A valve's closing spring stands on this piston, and air beneath it lifts the spring. Heights are from the top of a fixed partition, with the valve shut. The bore is 25.2 mm. A lower piston's 5.08 mm hub comes through the partition and ends at 2.4 mm; it takes the spring's force and has an air hole at 0.9 mm. The spring, 16.5 mm inside and 22.5 mm outside, rests at 4.7 mm and gives 248 N shut and 268 N open. The cap above has a flat stop, 15.3 mm across, at 12.6 mm, and a 5.08 mm air spigot with its own seal that reaches down to 8.1 mm. Air up to 8.3 bar enters there and must pass on to the hub. The travel of 0.5 mm ends at the stop with up to 600 N. Make 5,000 a year.

Rim, hub and spigot bore must share an axis, so they are turned from 6061-T6 bar in one chucking; the pocket below follows.

The rim is 25.08 mm across and 3.8 mm thick, with one O-ring groove. It stands 0.9 mm above the partition, so the force goes through the lower hub. A pocket 10 mm across and 1.5 mm deep receives that hub and lets air from its side hole spread under the piston.

The 15.3 mm hub centres the spring with 0.6 mm a side. Its top is at 12.1 mm, which sets the 0.5 mm travel to the stop. After chamfers it bears on 143 mm², so 600 N is 4.2 MPa.

A 5.2 mm bore, 5.5 mm deep, slides over the spigot and keeps 1 mm below its tip when open. A 1.5 mm hole takes the air onward.

CAD program (build123d, mm):

```python
"""Upper piston, from its underside, which stands 0.9 mm above the partition with the valve shut."""

from build123d import *

BREAK = 0.3  # chamfer on plain edges
AIR_PLAY = 0.12  # on the diameter of aluminium pieces that slide or spigot; anodising takes up a third of it
STROKE = 0.5  # the valve's travel, for a Cv of about 0.22
HOUSING_Z = 43.6
HOUSING_H = 43.4
STEP_Z = 17
LOWER_BORE, UPPER_BORE, STEM_BORE = 23.7, 25.2, 5.2  # two stages, 876 mm2: 362 N at 60 psig
AIR_WAY = 1.5
HUB_D = 15.3
STOP_DEPTH = 10
RIM_SEAL = {"cord": 1.5, "width": 2, "depth": 1.3, "stretch": 0.1}  # 13% squeeze
STEM_SEAL = {"cord": 1, "width": 1.4, "depth": 0.85, "stretch": 0}  # 15% squeeze
SEALS = {LOWER_BORE: RIM_SEAL, UPPER_BORE: RIM_SEAL, STEM_BORE: STEM_SEAL}
PISTON_T, PISTON_GAP, DISC_T, RIM_BREAK = 3.8, 0.9, 3.8, 0.2
POCKET_D, POCKET_H, CUP_DEPTH = 10, 1.5, 5.5
DISC_Z = HOUSING_Z + STEP_Z
UPPER_Z = DISC_Z + DISC_T + PISTON_GAP
CAP_Z = HOUSING_Z + HOUSING_H
UPPER_H = CAP_Z - STOP_DEPTH - STROKE - UPPER_Z


def half_section(*corners):
    """The section of a turned piece, from (diameter, height) corners."""
    Polygon(*[(d / 2, z) for d, z in corners], align=None)


def rims(piece, *corners):
    """The round edges at the given (diameter, height) corners."""
    return [edge for edge in piece.edges().filter_by(GeomType.CIRCLE) for d, z in corners
            if abs(edge.radius - d / 2) < 0.001 and (edge.arc_center - Vector(0, 0, z)).length < 0.001]


def seal_groove(bore, z):
    """The groove, in a half section, for an O-ring that seals in this bore."""
    with Locations((bore / 2, z)):
        Rectangle(2 * SEALS[bore]["depth"], SEALS[bore]["width"], mode=Mode.SUBTRACT)


rim, cup_z = UPPER_BORE - AIR_PLAY, UPPER_H - CUP_DEPTH
with BuildPart() as piston:
    with BuildSketch(Plane.XZ):
        half_section((AIR_WAY, POCKET_H), (POCKET_D, POCKET_H), (POCKET_D, 0), (rim, 0), (rim, PISTON_T),
                     (HUB_D, PISTON_T), (HUB_D, UPPER_H), (STEM_BORE, UPPER_H), (STEM_BORE, cup_z), (AIR_WAY, cup_z))
        seal_groove(UPPER_BORE, PISTON_T / 2)
    revolve(axis=Axis.Z)
    chamfer(rims(piston, (rim, 0), (rim, PISTON_T)), RIM_BREAK)
    chamfer(rims(piston, (HUB_D, UPPER_H), (STEM_BORE, UPPER_H)), BREAK)

result = piston.part
```
